At the outer end of a diffusion pump's backing arm we need a closure that can also carry a thermal switch. The switch tells the user that the pump is ready, by the arm's temperature. It is optional, so the pump must stay vacuum tight with or without it.

The arm is a horizontal tube, 20 mm outside and 17 mm inside, cut square. With that cut end as datum, the closure may stand up to 15 mm outward. Above the arm a drum 42.4 mm across lies level and square to it, its axis 34.5 mm above the arm's and 15 mm inward of the cut end. The switch needs a flat outer face, square to the arm, with two M3 screws 23 mm apart, level with each other and centred on the arm.

Inside is vacuum with oil vapour, outside 1 bar. The joined assembly goes through a brazing furnace. One per pump, 400 pumps a year.

The screws, not the vacuum, set the size. Air pushes on the 17 mm bore with only 0.1 × 227 = 23 N.

The pad is a turned disc of 304L, 32 mm across, which leaves 3 mm of metal outside each M3 thread. It is 10 mm thick. The threads run 5 mm deep and their drillings stop at 6.5 mm, so 3.5 mm stays solid behind them. Drilled right through, the holes would come out 0.25 mm from the arm's outside, in the weld that seals it.

A spigot of 16.75 mm, 2 mm long, centres the pad in the arm with 0.125 mm a side. The joint is then welded round the outside. Low-carbon steel suits that weld and the slow cooling after brazing. One edge of the disc is milled flat, 10.5 mm from the centre. The flat goes uppermost, where it widens the gap to the drum from 2.6 to 7.1 mm.

The part in CadQuery (millimetres):

```python
"""End pad. Closes the arm; its blind M3 holes take the optional pump-ready switch.

The outer face lies on z = 0 and +Z points outward, so the arm's cut end is at z = -10. +Y is up.
"""

import cadquery as cq

EDGE = 0.3  # chamfer on turned edges
WELD_PLAY = 0.25  # across welded fits in raw tube, sheet and drilled holes
ARM_D = 20
ARM_WALL = 1.5
PAD_D, PAD_T, PAD_FLAT, PAD_HOLES = 32, 10, 10.5, 23
PAD_SPIGOT, PAD_THREAD, PAD_DRILL = 2, 5, 6.5
CORE = {3: 2.5, 4: 3.3, 6: 5}  # tap drills

spigot = (ARM_D - WELD_PLAY) / 2 - ARM_WALL
beyond_flat = (
    cq.Workplane("XY")
    .box(2 * PAD_D, PAD_D, 4 * PAD_T, centered=(True, False, True))
    .translate((0, PAD_FLAT, 0))
)

result = (
    cq.Workplane("XY")
    .circle(PAD_D / 2)
    .extrude(-PAD_T)
    .faces(">Z")
    .edges()
    .chamfer(EDGE)
    .faces("<Z")
    .workplane(origin=(0, 0, 0))
    .circle(spigot)
    .extrude(PAD_SPIGOT)
    .cut(beyond_flat)
    .faces(">Z")
    .workplane(origin=(0, 0, 0))
    .rarray(PAD_HOLES, 1, 2, 1)
    .cboreHole(CORE[3], 3, PAD_THREAD, PAD_DRILL)
)
```
